In a laser cladding head, metal powder must leave as a thin, even ring and meet the beam 12 mm below the nozzle's tip. This piece is the outer wall of that ring. It screws into a water-cooled brass holder with an M24 × 1.5 thread, 13 mm deep. Measured down from the holder's lower face, the inner nozzle ends at 22 mm. It is 15 mm thick, then tapers at 20° to its axis down to 7.9 mm at the tip. Powder grains of up to 0.15 mm arrive in argon from the side, above the taper. Reflected laser light and the melt pool heat the outside, and grains wear the inside, so users change it themselves with a spanner. Each of 1,000 heads a year has one, besides spares.

Heat decides the material. It leaves mainly into the cooled holder, so the cap is copper, which also reflects much of the stray light.

The inside runs parallel to the nozzle's 20° taper, 0.8 mm away measured across the axis. That passes five of the largest grains side by side, so they don't bridge, and the ring stays thin. The mouth is 9.5 mm wide, level with the nozzle's tip. Above the cone an 18.5 mm bore leaves a ring-shaped room where the powder spreads before it enters the gap.

Outside, a 30 mm collar seats against the holder and carries the heat across. Then the cap narrows to 12 mm at the tip, so it shades little of the work. Two flats 27 mm apart take a spanner.

Thread and cone are turned in one chucking, because an offset between them would make the ring uneven.

CAD program (FreeCAD, mm):

```python
"""Nozzle cap. z runs down from the holder's upper end to the tip; the holder's lower face is z = 70."""

import math
import FreeCAD as App
import Part
from FreeCAD import Vector

LEAD_IN = 0.5  # chamfer on the collar's edge at the holder
HEAD_THREAD_L = 10
THREAD_RELIEF = (2.4, 3)
HOLDER_L = 70
TIP_D = 30
TIP_L = 8
TIP_CONE = (12, 14)
TIP_Z = HOLDER_L + TIP_L + TIP_CONE[1]
POWDER_ANGLE, POWDER_GAP, STAND_OFF = 20, 0.8, 12
TIP_THREAD, TIP_ROOM = 24, 18.5
TIP_FLATS = 27


def turned(profile):
    """A body of revolution about z, from (radius, z) corners."""
    points = [Vector(0, r, z) for r, z in profile]
    face = Part.Face(Part.makePolygon(points + [points[0]]))
    return face.revolve(Vector(0, 0, 0), Vector(0, 0, 1), 360)


def spanner_flats(across, z0, z1):
    """The two blocks to cut away beside the flats."""
    return [
        Part.makeBox(2 * across, 10, z1 - z0, Vector(-across, y, z0))
        for y in (-across / 2 - 10, across / 2)
    ]


def powder_cone(side, radius):
    """From the tip up to that radius, one wall of the powder's cone: the nozzle (side -1) or the cap (side 1)."""
    slope = math.tan(math.radians(POWDER_ANGLE))
    tip = STAND_OFF * slope + side * POWDER_GAP / 2
    return [(tip, TIP_Z), (radius, TIP_Z - (radius - tip) / slope)]


def threaded_end(size, bore, shoulder):
    """The corners of a male thread that ends in a relief groove at a shoulder."""
    end = shoulder - HEAD_THREAD_L
    d, z0, z1 = relief(size, shoulder)
    return [(bore / 2, end), (size / 2 - 1, end), (size / 2, end + 1), (size / 2, z0), (d / 2, z0), (d / 2, z1)]


def relief(size, shoulder):
    return size - THREAD_RELIEF[0], shoulder - THREAD_RELIEF[1], shoulder


def nozzle_cap_profile():
    outside = [(TIP_D / 2 - LEAD_IN, HOLDER_L), (TIP_D / 2, HOLDER_L + LEAD_IN), (TIP_D / 2, HOLDER_L + TIP_L), (TIP_CONE[0] / 2, TIP_Z)]
    return [*threaded_end(TIP_THREAD, TIP_ROOM, HOLDER_L), *outside, *powder_cone(1, TIP_ROOM / 2)]


cap = turned(nozzle_cap_profile())
cap = cap.cut(spanner_flats(TIP_FLATS, HOLDER_L, TIP_Z))

result = cap
Part.show(result)
```
